We need a plate that carries the welding machine's name and ratings on one of its front doors. The operator reads it from a few steps away, and it gets wiped down along with the door.

The door is a pan of 2 mm painted steel. Taking the door's centre as datum, the plate may use the flat field from 0 to 310 mm to the right and 0 to 220 mm upward. It lies against the door's front face. The door can be drilled to suit, and its back is open to a hand and a spanner.

There is no load beyond wiping and the odd knock. The air holds metal dust and some weld spatter. Hands pass close to the edges. Twelve a year.

The plate has to stay readable and clean for years, and carries nothing. Brushed stainless steel 304 needs no paint that wiping could wear off. The door backs it all over, so 1 mm is thick enough.

It measures 297 x 195 mm, which nearly fills the 310 x 220 mm field and leaves room for large lettering. The outline and holes are laser cut, since twelve a year would not repay a punch tool. The corners are rounded 2 mm and the front edge is broken 0.3 mm at 45 degrees, because hands pass over it and the laser leaves it sharp.

Four 4.5 mm holes take M4 button-head screws, with nuts behind the door. They sit 8 mm in from the edges, so the corners lie flat and the middle stays free for text.

A blank plate would not do its job, so the front carries the name, GANTRY AUTOMATIC SPOT WELDING MACHINE, and the ratings, 400 V 3 PHASE 50 kW. They are etched 0.15 mm deep and filled flush with black enamel, so that wiping doesn't wear them off. Letters 15 mm high, a 200th of the distance, can be read from 3 m. At that height the longest line is 255 mm long, which leaves 21 mm at each end.

The model, in CadQuery:

```python
"""Nameplate. The origin is the plate's centre on its back face, 150 mm to the right of the door's centre and 122 mm above it.
Seen from the front, x runs to the right and z up; the front looks toward -y."""

import cadquery as cq

CLEAR = {3: 3.4, 4: 4.5, 5: 5.5, 6: 6.6, 8: 9, 10: 11, 16: 17.5}
NAMEPLATE_W = 297
NAMEPLATE_H = 195
NAMEPLATE_T = 1
NAMEPLATE_HOLES = [(x, z) for x in (8 - NAMEPLATE_W / 2, NAMEPLATE_W / 2 - 8) for z in (8 - NAMEPLATE_H / 2, NAMEPLATE_H / 2 - 8)]
EDGE_BREAK = 0.3  # at 45 degrees, on the front edge
TEXT = {40: "GANTRY AUTOMATIC", 0: "SPOT WELDING MACHINE", -40: "400 V 3 PHASE 50 kW"}  # by the height of each line's middle
LETTER_H, ETCH = 15, 0.15  # the etched letters are filled flush with black enamel
LETTERS = {  # corners on a grid of 5 by 7 squares, two digits for each; after a space, the island inside
    "A": "00101242405055372705 134345362615", "C": "10405152424111164645555647170601", "D": "004051564707 11414616",
    "E": "005051111343441416565707", "G": "104051543433434111164645555647170601", "H": "001013434050574744141707",
    "I": "104041313646471716262111", "L": "005051111707", "M": "0010152333454050574735251707", "N": "00101540505747421707",
    "O": "1040515647170601 11414616", "P": "0010134354564707 14444616", "R": "001013234050334354564707 14444616",
    "S": "10405153441416464555564717060413434111120201", "T": "2030365657070626", "U": "01104051574741111707",
    "V": "203054574744322214170704", "W": "0010223240505747423424121707", "Y": "20303357473525170723", "k": "0010122240503233554523131707",
    "0": "1040515647170601 11414616", "3": "1040515647170605151646442423434111120201", "4": "3040425253434737030232 133335",
    "5": "1040515344141656570703434111120201"}


def lettering(plane):
    """All lines of the text, each centred on the plate; a letter and its gap take 6 squares."""
    step = LETTER_H / 7
    text = plane
    for z, line in TEXT.items():
        for k, sign in enumerate(line):
            if sign == " ":
                continue
            left, low = (6 * k - 3 * len(line) + 0.5) * step, z - LETTER_H / 2
            for corners in LETTERS[sign].split():
                points = [(left + int(u) * step, low + int(v) * step) for u, v in zip(corners[::2], corners[1::2])]
                text = text.polyline(points).close()
    return text.extrude(-ETCH)


def make_nameplate():
    front = cq.Workplane("XZ", origin=(0, -NAMEPLATE_T, 0))
    plate = (
        cq.Workplane("XZ")
        .rect(NAMEPLATE_W, NAMEPLATE_H)
        .extrude(NAMEPLATE_T)
        .edges("|Y")
        .fillet(2)
        .faces("<Y")
        .edges()
        .chamfer(EDGE_BREAK)
        .copyWorkplane(front)
        .pushPoints(NAMEPLATE_HOLES)
        .hole(CLEAR[4])
    )
    return plate.cut(lettering(front))


result = make_nameplate()
```
